On a petrol-electric drone, each engine set hangs between two upright legs on short level tubes. This part joins one such tube to its leg. Measured from the leg's axis, the leg is 27 mm outside and 24 mm inside, with a 22 mm round hole facing the level tube; that tube, also 27 by 24 mm, begins 42 mm out. A 3 g landing puts 60 N downwards on the tube, 93 mm from the leg's axis, and the engine shakes it all the time. Up to four 5 mm power leads come down inside the leg and must leave by the underside, before the level tube. On one leg of each drone, three 2.5 mm leads to the stop button and main switch come out with them. It works in salt spray; we build 30 a year.

A saddle glued only to the outside of the leg would hang the engine on a butt joint that peels: 60 N at 93 mm is 5.6 N m. So I let the part go through the leg. A 21.7 mm tenon enters the 22 mm hole, crosses the bore and is shaped to the far wall, where it is bonded too. The moment then acts on two walls about 25 mm apart.

Outside, a 27 mm body is hollowed to fit round the leg. It ends in a 23.7 mm spigot, 25 mm long, for the level tube, with 0.15 mm all round for epoxy.

Four 5 mm leads in a square fit a circle of just over 12 mm; with the three 2.5 mm leads in the hollows round them, just over 13 mm. A straight 14 mm way slopes down at 40° through the tenon and comes out underneath, so the leads can be pushed through without a sharp turn. Left plain, the lip above the leads where they enter the way and the lip below them where they leave would be bare 40° edges. With the engine shaking, these would chafe through the insulation, so both ends of the way are rounded to a 0.5 mm radius. The way's roof would make edges about as sharp if it cut into the spigot's 16 mm bore. The bore therefore begins 38 mm from the leg's axis, which leaves 3 mm of wall between the two.

The cope and the sloping way would take several set-ups to machine. Sintered PA12 gives both directly and does not corrode.

CAD program (CadQuery, mm):

```python
"""Saddle. Copes a cross tube to a leg. Its tenon crosses the leg's bore and is bonded in the hole and to the far wall; the cables slant through it."""

import math

import cadquery as cq

TUBE_D = 27
TUBE_BORE = 24
SOCKET_D, SPIGOT_D = TUBE_D + 0.3, TUBE_BORE - 0.3  # 0.15 mm bond line
LEG_WAY = 22
SADDLE_L, SADDLE_SPIGOT, SADDLE_BORE, SADDLE_BORE_FROM = 42, 25, 16, 38  # the bore begins 3 mm clear of the cable way
SADDLE_MOUTH, SADDLE_MOUTH_AT, SADDLE_MOUTH_DIP = 14, (TUBE_D + TUBE_BORE) / 4, 40  # cables leave the frame by its underside
SADDLE_EDGE = 0.5  # radius at both ends of the cable way, against chafing


def barrel(d, start, end):
    """A round boss or bore from one point to another."""
    start = cq.Vector(start)
    way = cq.Vector(end) - start
    return cq.Workplane(obj=cq.Solid.makeCylinder(d / 2, way.Length, start, way))


dip = math.radians(SADDLE_MOUTH_DIP)
SADDLE_MOUTH_WAY = cq.Vector(math.cos(dip), 0, -math.sin(dip))


def in_mouth(along):
    """A place on a saddle's cable way, so far down it from the leg's wall."""
    return cq.Vector(SADDLE_MOUTH_AT, 0, 0) + SADDLE_MOUTH_WAY * along


# the leg's half that the cross tube is coped to
leg = (
    cq.Workplane("XY", origin=(0, 0, -TUBE_D))
    .moveTo(0, -SOCKET_D / 2)
    .threePointArc((SOCKET_D / 2, 0), (0, SOCKET_D / 2))
    .close()
    .extrude(2 * TUBE_D)
)

# a plug that is bonded into a tube, with a lead-in
spigot = (
    barrel(SPIGOT_D, (SADDLE_L, 0, 0), (SADDLE_L + SADDLE_SPIGOT, 0, 0))
    .faces(">X")
    .chamfer(1)
)

saddle = (
    barrel(LEG_WAY - 0.3, (0, 0, 0), (-TUBE_D / 2, 0, 0))  # the tenon is drawn toward -x, so that its seam lies below, clear of the rounded edges
    .intersect(barrel(SPIGOT_D, (0, 0, -TUBE_D), (0, 0, TUBE_D)))
    .union(barrel(TUBE_D, (6, 0, 0), (SADDLE_L, 0, 0)))
    .cut(leg)
    .union(barrel(LEG_WAY - 0.3, (SADDLE_L, 0, 0), (0, 0, 0)))
    .union(spigot)
    .cut(barrel(SADDLE_BORE, (SADDLE_BORE_FROM, 0, 0), (SADDLE_L + SADDLE_SPIGOT, 0, 0)))
    .cut(barrel(SADDLE_MOUTH, in_mouth(-SADDLE_L), in_mouth(SADDLE_L)))
)

# the way's two ends are the curved edges that lie on its own wall
saddle = (
    saddle.edges()
    .filter(
        lambda edge: edge.geomType() == "BSPLINE"
        and abs((edge.positionAt(0.5) - in_mouth(0)).cross(SADDLE_MOUTH_WAY).Length - SADDLE_MOUTH / 2) < 0.01
    )
    .fillet(SADDLE_EDGE)
)

result = saddle
```
